Design the outer iron path of a small solenoid that knocks a breaker contact open. Heights count from the lower end of its plastic bobbin, a tube 9 mm across with a flange whose underside is at 1.5 mm. A fixed core with a 9 mm flange ends at 24 mm, and a 2 mm push rod rises through its middle. The coil is 14.8 mm across, lies between 2.8 and 23.85 mm, and one of its leads runs upright from below, its near side 6.6 mm behind the axis; from height 0 it bends forward into the coil round an inside radius of 2.8 mm. The other leaves the top turn straight to one side, its middle 6 mm in front of the axis. The part goes on from the opposite side after coil, bobbin and core are together. It must carry 20 µWb without saturating. 180,000 a year.

Since the coil is already in place, the iron has to slide on sideways. A U with forked legs does that, where a closed frame could not.

I stamp and bend it from 1.5 mm mild steel in a progressive die, then zinc plate it. The legs are 22.5 mm apart inside, so they just span bobbin flange and core. The lower fork is 9.1 mm wide and slides round the 9 mm tube. The upper one is only 3.2 mm, enough for the 2 mm rod, so steel still covers most of the core's flange and the flux crosses there with little gap.

The web stands 0.55 mm clear of the coil. A width of 12.2 mm gives the web 18.3 mm² of steel: 20 µWb makes 1.1 T, well below saturation. The lower fork's prongs, 1.55 mm wide, may saturate locally; the flux then enters on the web's side. The inside bends have a 0.9 mm radius.

The lower leg passes close to the coil's lead: 0.5 mm at its underside, but a square rear upper edge would leave only 0.05 mm, as the lead already bends forward there. Normal bending tolerances would use that up, and the steel could touch the coil. So that edge has a 0.5 mm chamfer at 45° from the bend to the tip, coined in the die; the gap is 0.29 mm.

At full width the upper leg would be too close as well: the coil's top lead would run only 0.15 mm below it, along its front edge. Steel that touches both leads bridges the coil. So the blank also loses 1.6 mm from that edge, from the tip to 3 mm past the axis. The leg still reaches over the core's flange, its remaining 10.6 mm carry the 20 µWb at 1.3 T, and the coil is at least 0.39 mm away.

CAD program (CadQuery, mm):

```python
"""Yoke."""

import cadquery as cq

YOKE_L = 25.5
YOKE_T = 1.5
YOKE_W = 12.2
YOKE = [(7.8, YOKE_T / 2), (-8.7, YOKE_T / 2), (-8.7, YOKE_L - YOKE_T / 2), (7.8, YOKE_L - YOKE_T / 2)]
PLUNGER_D = 7
ROD_D = 2
CHAMFER = 0.5  # clears the coil's lower lead
RELIEF = 1.6  # clears the coil's top lead
RELIEF_END = -3


def block(start, end, height, radius):
    """A block from start to end along x, with its two back corners rounded."""
    return (
        cq.Workplane("XY", origin=((start + end) / 2, 0, YOKE_L / 2))
        .box(end - start, YOKE_W, height)
        .edges("|Y and <X")
        .fillet(radius)
    )


path = YOKE
thickness = YOKE_T
forks = [PLUNGER_D + 2.1, ROD_D + 1.2]
radius = 0.6 * thickness  # inside the bends
tip, back = path[0][0], path[1][0]

outside = block(back - thickness / 2, tip, YOKE_L, radius + thickness)
inside = block(back + thickness / 2, tip, YOKE_L - 2 * thickness, radius)
piece = outside.cut(inside)

for (tip, z), gap in zip((path[0], path[-1]), forks):
    fork = (
        cq.Workplane("XY", origin=(tip, 0, z))
        .slot2D(2 * tip + gap, gap)
        .extrude(thickness / 2, both=True)
    )
    piece = piece.cut(fork)

# The lower lead passes behind (+y): chamfer on the lower leg's upper edge, from the bend to the tip
bend, edge = back + thickness / 2 + radius, YOKE_W / 2
corner = (
    cq.Workplane("YZ", origin=(bend, 0, 0))
    .polyline([(edge - CHAMFER - 1, thickness + 1), (edge + 1, thickness - CHAMFER - 1), (edge + 1, thickness + 1)])
    .close()
    .extrude(tip - bend + 1)
)

# The top lead passes in front (-y): the upper leg is narrower there
relief = (
    cq.Workplane("XY", origin=(tip, -edge, path[-1][1]))
    .box(2 * (tip - RELIEF_END), 2 * RELIEF, 2 * thickness)
)
piece = piece.cut(corner).cut(relief)

result = piece
```
